- Seals the lower edge of a four-sided sheet steel well against a flat steel chassis plate, so that spilled liquid inside the well leaves only by its drains.
- The well's edge is 1.5 mm thick. Its centre line is a rectangle 209.5 mm across and 171 mm long, and it stands 3.5 mm above the plate.
- Measured from the centre line's rear side, two leg supports stand on the plate inside the well from 7 to 151 mm forward. The seal must not lift them.
- The well comes down from above with the top of the base and may be lifted off for service a few times in its life.
- Indoor use at 5 to 30 °C; water, drinks, dust.
- 50 a year.

The gap is closed by a soft ring that the steel edge presses into. I use closed-cell foam, because open cells would soak up a spill and pass it on.

It is 5 mm thick. The edge stands 3.5 mm up, so it sinks 1.5 mm, or 30 %: enough to take up waviness in a welded edge without crushing the foam flat.

The strip is 10 mm wide, centred on the edge, which leaves more than 4 mm each side for misplacement. At the rear its inner side then ends 2 mm short of the leg supports, so I can't go much wider.

Four straight strips would waste less sheet but leave four corner joints to leak. I laser cut one closed ring, 219.5 by 181 mm, with 3 mm corner radii and no tool to pay for. It is glued to the chassis, so it stays put when the well is lifted.

The part in CadQuery (millimetres):

```python
"""Well seal. Lies on the chassis; the well's lower edge sinks 1.5 into it.
The chassis plate's top is z = 132, and the rear side of the edge's centre line is y = -6; y points forward."""

import cadquery as cq

PIT = (208, -200, 218)  # the first is the well's inside width; the other two aren't used here
WELL_T = 1.5
WELL_ENDS = (-6, 165)
WELL_SEAL = (10, 5)
CHASSIS_Z = 132

wide, thick = WELL_SEAL
width = PIT[0] + WELL_T
length = WELL_ENDS[1] - WELL_ENDS[0]
base = cq.Workplane("XY", origin=(0, sum(WELL_ENDS) / 2, CHASSIS_Z))

opening = base.rect(width - wide, length - wide).extrude(thick).edges("|Z").fillet(3)

result = (
    base.rect(width + wide, length + wide)
    .extrude(thick)
    .edges("|Z")
    .fillet(3)
    .cut(opening)
)
```
